- Closes the outer end of a pair of square sleeves in the side of a tracked machine, and backs the rubber wiper that cleans the beam sliding in one of them.
- Datum: the middle of the pair, on the machine's wall. The sleeves are 100 mm square outside, centred at x = -50 and +50, and end flush with the wall.
- The beam is 80 mm square with 12 mm corners, at x = -50. It slides 250 mm and shifts by up to 0.5 mm sideways and in height; as its frame is welded, it may also lie up to 2.5 mm off the sleeve's middle in either direction, or in both. Its outer end is welded to the track's frame, and the wear pads pressed into it, which run inside the sleeve, measure 89 mm across. In the sleeve at x = +50, the other side's beam stops 9 mm short of the wall's face.
- The wiper, 3 mm of rubber cut to the beam's size, lies between wall and cover.
- M8 threads in the wall at x = ±85, y = ±61.
- Mud, water and stones. Both sides of the machine should take the same part.
- 600 a year.

The cover has to press a soft sheet flat and keep its hands off the beam. I cut it from 5 mm S355, stiff enough to hold the rubber down between bolts 170 mm apart, and paint it. It needs no bend.

The plate is 210 x 144 mm, so it reaches past both sleeves all round. Its window is 88 mm square, with 16 mm corners. That leaves 4 mm round the beam, little enough that the wiper's lip is backed almost to its edge. A beam that lies 2.5 mm off the middle and shifts by 0.5 mm leaves only 1 mm of it on one side, so centre the cover on the beam before tightening its bolts; their holes give 0.5 mm each way. A beam that strays those 3 mm both sideways and in height moves 4.2 mm toward a corner of the window, where the gap is 4 mm too, and touches it; centring leaves less than 0.3 mm there. The window's corners must therefore change from 16 to 12 mm, which leaves at least 1 mm all round even before centring. The other half stays solid and shuts the other sleeve. The beam's pads don't pass the window: the cover goes on the beam before they are pressed in, and they must come out before it can be changed.

Four 9 mm holes take the M8 bolts. As the outline and holes are symmetrical, the cover fits whichever sleeve the beam uses, and so serves the machine's other side too.

CAD program (build123d, mm):

```python
"""Sleeve cover."""

import math
from build123d import *

CLEAR = {3: 3.4, 5: 5.5, 6: 6.6, 8: 9, 10: 11, 12: 13.5, 14: 15.5, 16: 17.5}  # clearance holes
SLEEVE = 100
BEAM = 80
SLEEVE_COVER_T = 5
SLEEVE_COVER_BOLTS = (170, 122)


def square_of(long, wide, x=0, y=0):
    return [(x + i * long / 2, y + j * wide / 2) for i, j in ((-1, -1), (1, -1), (1, 1), (-1, 1))]


def outline(points, r=0):
    """A polygon whose corners have the radius r, or their own as a third number."""
    corners, stretches = [Vector(*p[:2]) for p in points], []
    for k, corner in enumerate(corners):
        radius = points[k][2] if len(points[k]) > 2 else r
        back, on = (corners[k - 1] - corner).normalized(), (corners[(k + 1) % len(corners)] - corner).normalized()
        half = math.radians(back.get_angle(on)) / 2
        reach, rise = radius / math.tan(half), radius / math.sin(half) - radius
        stretches.append([corner + back * reach, corner + (back + on).normalized() * rise, corner + on * reach] if reach > 0.01 else [corner])
    with BuildSketch() as sketch:
        with BuildLine():
            for last, this in zip([stretches[-1], *stretches], stretches):
                Line(last[-1], this[0])
                if len(this) > 1:
                    ThreePointArc(*this)
        make_face()
    return sketch.sketch


def discs(d, *spots):
    with BuildSketch() as sketch:
        with Locations(*(spots or [(0, 0)])):
            Circle(d / 2)
    return sketch.sketch


def sleeve_cover(play):
    """It shuts one sleeve of a pair, and has a window for the beam in the other."""
    long, high = SLEEVE_COVER_BOLTS
    return outline(square_of(long + 40, high + 22), 8) - outline(square_of(BEAM + play, BEAM + play, -SLEEVE / 2), 12 + play / 2) - discs(CLEAR[8], *square_of(long, high))


with BuildPart() as cover:
    extrude(sleeve_cover(8), SLEEVE_COVER_T)

result = cover.part
```
